Carries handlebar and display of an exercise bike. Datum: centre of its lower end.

- Below: an 80 x 40 mm flat oval stub leaning 20 degrees forward. Its 76 x 36 mm spigot reaches 100 mm into the post. Six M8 screws, 20 and 80 mm up, enter from both flanks and the rear.
- Handlebar axis: 574 mm up, 43 mm forward. Two clamp plates, 40 mm apart, are welded to the post's flanks.
- Display plate, welded on top: centre 649 mm up, 110 mm forward, tilted 24.5 degrees toward the rider.
- A cable with an 8 x 13 mm connector runs inside. A pulse lead plugs in at the right, 54 mm above the handlebar axis.
- Two cover screws, front and rear, 76 mm below that axis.
- Riders pull the bar with 500 N, up to 427 mm above its axis.
- 20,000 a year.

Continuing the stub's own section, 80 x 40 mm flat oval tube, gives a flush joint, flat flanks for the clamp plates and room for the cable. The wall is 1.6 mm, in S235. At the upper rear screw hole the pull makes 500 x 0.92 = 460 N m, or about 96 MPa.

The post must start at 20 degrees and end upright under the display. One bend does this, rolled at 1,100 mm radius so that the thin wall does not buckle. It begins 118 mm up, because the spigot needs a straight 100 mm. Above it the tube is straight again where the clamp plates sit.

The top is milled to the display's slope. Six 9 mm holes take the M8 screws, two of 3.4 mm the cover screws, and a 12 mm hole on the right the pulse socket. An 8 mm hole opposite locates the post in its fixture. It is powder coated after welding.

CAD program (OpenSCAD, mm):

```openscad
/*
Front post.

Origin at the centre of the lower end, x to the rear, z along the lower leg,
which is drawn upright here but leans 20 degrees forward on the bike.
POST_X, POST_BEND_TOP, BAR_Z and CONSOLE_AT are places on the bike:
x from the crank axle, z from the floor.
*/

$fn = 96;

SHEET = 3.04;
OVAL = [80, 40, 1.6];  // width, height, wall
POST_X = -482;
POST_LEAN = 20;
POST_BEND = 1100;
POST_BEND_TOP = 975;
POST_LEG = 118;
POST_SCREWS = [20, 80];
BAR_Z = 1062;
LEAD_Z = 54;
COVER_SCREW_Z = -76;
CONSOLE_AT = [-511, 0, 1181];
CONSOLE_TILT = 24.5;
CONSOLE_DEEP = 26;
PLATE_X = 42;

eps = 0.01;

bend_x = POST_BEND * (1 - cos(POST_LEAN));
bend_z = POST_LEG + POST_BEND * sin(POST_LEAN);
upper = 390 - POST_BEND * tan(POST_LEAN / 2);

w = OVAL[0];
h = OVAL[1];
wall = OVAL[2];

module slot(w, h) {
    hull()
        for (side = [-1, 1])
            translate([side * (w - h) / 2, 0])
                circle(d = h);
}

module oval() {
    difference() {
        slot(w, h);
        slot(w - 2 * wall, h - 2 * wall);
    }
}

// Places its children in the frame of the upper leg, from the top of the bend
module on_upper_leg() {
    translate([bend_x, 0, bend_z])
        rotate([0, POST_LEAN, 0])
            children();
}

module post() {
    linear_extrude(POST_LEG + eps)
        oval();

    translate([POST_BEND, 0, POST_LEG])
        rotate([90, 0, 180])
            rotate_extrude(angle = POST_LEAN, $fn = 720)
                translate([POST_BEND, 0])
                    oval($fn = 96);

    on_upper_leg()
        translate([0, 0, -eps])
            linear_extrude(upper + eps)
                oval();
}

// Screws at the foot: through both sides, and (front_screws) through the rear wall only, at +X
module side_screws() {
    for (z = POST_SCREWS)
        translate([0, 0, z])
            rotate([90, 0, 0])
                cylinder(d = 9, h = 2 * h, center = true);
}

module front_screws() {
    for (z = POST_SCREWS)
        translate([0, 0, z])
            rotate([0, 90, 0])
                cylinder(d = 9, h = w);
}

// Cuts in the upper leg, drawn upright from the top of the bend
module console() {
    translate([CONSOLE_AT[0] - POST_X, 0, CONSOLE_AT[2] - POST_BEND_TOP])
        rotate([0, CONSOLE_TILT, 0])
            translate([PLATE_X - 100, -100, -CONSOLE_DEEP - SHEET])
                cube([200, 200, 100]);
}

module cover_screws() {
    translate([0, 0, BAR_Z + COVER_SCREW_Z - POST_BEND_TOP])
        rotate([0, 90, 0])
            cylinder(d = 3.4, h = 2 * w, center = true);
}

module leads() {
    translate([0, 0, BAR_Z + LEAD_Z - POST_BEND_TOP]) {
        // fixture
        rotate([90, 0, 0])
            cylinder(d = 8, h = h);
        // jack
        rotate([-90, 0, 0])
            cylinder(d = 12, h = h);
    }
}

difference() {
    post();
    side_screws();
    front_screws();
    on_upper_leg() {
        console();
        cover_screws();
        leads();
    }
}
```
